The dry column of a chemical cabinet needs a front that holds a door and some controls. Positions are x from the cabinet's middle and z from the floor.

- Side walls at x 450 and 675 have blind pockets, 45 x 10.2 mm and 5.5 mm deep, at z 420 and 820. The roof's underside is at z 980.
- Flush door: x 464–664, z 239–765, with 2 mm of gap. Its hinges take M3 screws at x 671.8, 8 mm above and below z 293, 501 and 709. A stop frame, x 453–675, lies behind.
- Push buttons (503; 871 and 819) and emergency stop (619; 822): 22 mm barrels reaching 11.5 mm behind the face, with rings 29 mm wide and 6 mm thick.
- Service connector (626; 947): 22 mm barrel, threaded for 18 mm.
- The foot's left edge runs from x 462 at z 186 to x 507 at z 85.
- The roof brings 85 N from a console.
- Acid fumes; 25 a year.

Walls, roof and door frame are welded to this panel, so it is polypropylene, routed from 10 mm sheet. A 5 mm tenon at z 420 and 820 on each edge locates it in the walls.

The buttons decide the detail behind the face. Their barrels reach 11.5 mm, and a 10 mm panel with a 6 mm ring needs 16 mm. I thin the panel to 4 mm behind the two push buttons and the emergency stop, which makes 10 mm with the ring. Each recess is 44 mm wide and leaves 7.5 mm round the ring for a key. The service connector's longer thread takes the full thickness.

The door opening is 204 x 530 mm with 12 mm corners. It leaves strips of only 12 and 9 mm beside it. The roof's 85 N over 21 x 10 mm is 0.4 MPa, and the stop frame backs both strips. The hinge screws go into six tapped M3 holes.

CAD program (build123d, mm):

```python
"""Column front, lying flat: x from the cabinet's middle, y is the height above the floor (the brief's z), and z runs from the back face at 0 to the front face at 10."""

from build123d import *

WIDTH = 1370
TOP_Z = 990
SKIRT_Z = 85
WALL = 10
DIVIDER_X = 440
APRON_FOOT, APRON_HEAD, APRON_Z = 507, 462, 186  # half widths and height of the cut between the legs
SIDE_X = WIDTH / 2 - WALL
CEILING = TOP_Z - WALL
COLUMN_X = DIVIDER_X + WALL
SIDES = (-1, 1)
TENON = 30
TENON_L = 5
COLUMN_TENONS = (420, 820)
DOOR = (462, 666, 237, 767)
DOOR_HINGES_Z = (293, 501, 709)
DOOR_GAP = 2
DOOR_R = 12
HINGE_HOLES = (13.6, 16)
BUTTON_HOLE = 22.3
BUTTON_LAND = 4
BUTTON_RELIEF = 44
COLUMN_BUTTONS, COLUMN_STOP, COLUMN_PORT = ((503, 871), (503, 819)), (619, 822), (626, 947)
UP = (Align.CENTER, Align.CENTER, Align.MIN)
CUT = Mode.SUBTRACT
CUTTER_R = 4


def span(x0, x1, y0, y1, radius=0, mode=Mode.ADD):
    """A rectangle by its edges, in the open sketch."""
    with Locations(((x0 + x1) / 2, (y0 + y1) / 2)):
        if radius:
            RectangleRounded(x1 - x0, y1 - y0, radius, mode=mode)
        else:
            Rectangle(x1 - x0, y1 - y0, mode=mode)


def holes(d, points):
    """Round holes in the open sketch."""
    with Locations(*points):
        Circle(d / 2, mode=CUT)


def round_bar(d, z0, z1, points=((0, 0),), mode=Mode.ADD):
    """Cylinders along z, in the open part."""
    with Locations(*[(x, y, z0) for x, y in points]):
        Cylinder(d / 2, z1 - z0, align=UP, mode=mode)


def bore(d, z0, z1, points=((0, 0),)):
    round_bar(d, z0, z1, points, CUT)


def tenons(angle, points):
    """They stand out from an edge of the open sketch toward that angle; their roots keep the cutter's radius."""
    with BuildSketch() as tenon:
        span(0, TENON_L, -TENON / 2, TENON / 2)
        span(0, CUTTER_R, -TENON / 2 - CUTTER_R, TENON / 2 + CUTTER_R)
        holes(2 * CUTTER_R, [(CUTTER_R, s * (TENON / 2 + CUTTER_R)) for s in SIDES])
    with Locations(*points):
        add(tenon.sketch, rotation=angle)


def end_tenons(x0, x1, places):
    tenons(180, [(x0, y) for y in places])
    tenons(0, [(x1, y) for y in places])


def hinge_screws(x, heights):
    return [(x, z + s * HINGE_HOLES[1] / 2) for z in heights for s in SIDES]


HINGE_X = DOOR[1] - DOOR_GAP / 2
LEAF = HINGE_HOLES[0] / 2


def apron(side, inner, top):
    """One side's part of the front, with its leg, in the open sketch."""
    knee = (side * APRON_HEAD, APRON_Z)
    outline = [(side * SIDE_X, top), (inner, top), (inner, APRON_Z), knee, (side * APRON_FOOT, SKIRT_Z), (side * SIDE_X, SKIRT_Z)]
    Polygon(*outline[::side], align=None)
    return (*knee, 0)


with BuildPart() as panel:
    with BuildSketch() as outline:
        knee = apron(1, COLUMN_X, CEILING)
        fillet(outline.vertices().sort_by_distance(knee)[0], CUTTER_R)
        end_tenons(COLUMN_X, SIDE_X, COLUMN_TENONS)
        span(*DOOR, DOOR_R, CUT)
        holes(BUTTON_HOLE, [*COLUMN_BUTTONS, COLUMN_STOP, COLUMN_PORT])
        holes(3, hinge_screws(HINGE_X + LEAF, DOOR_HINGES_Z))  # tapped
    extrude(amount=WALL)
    bore(BUTTON_RELIEF, 0, WALL - BUTTON_LAND, [*COLUMN_BUTTONS, COLUMN_STOP])

result = panel.part
```
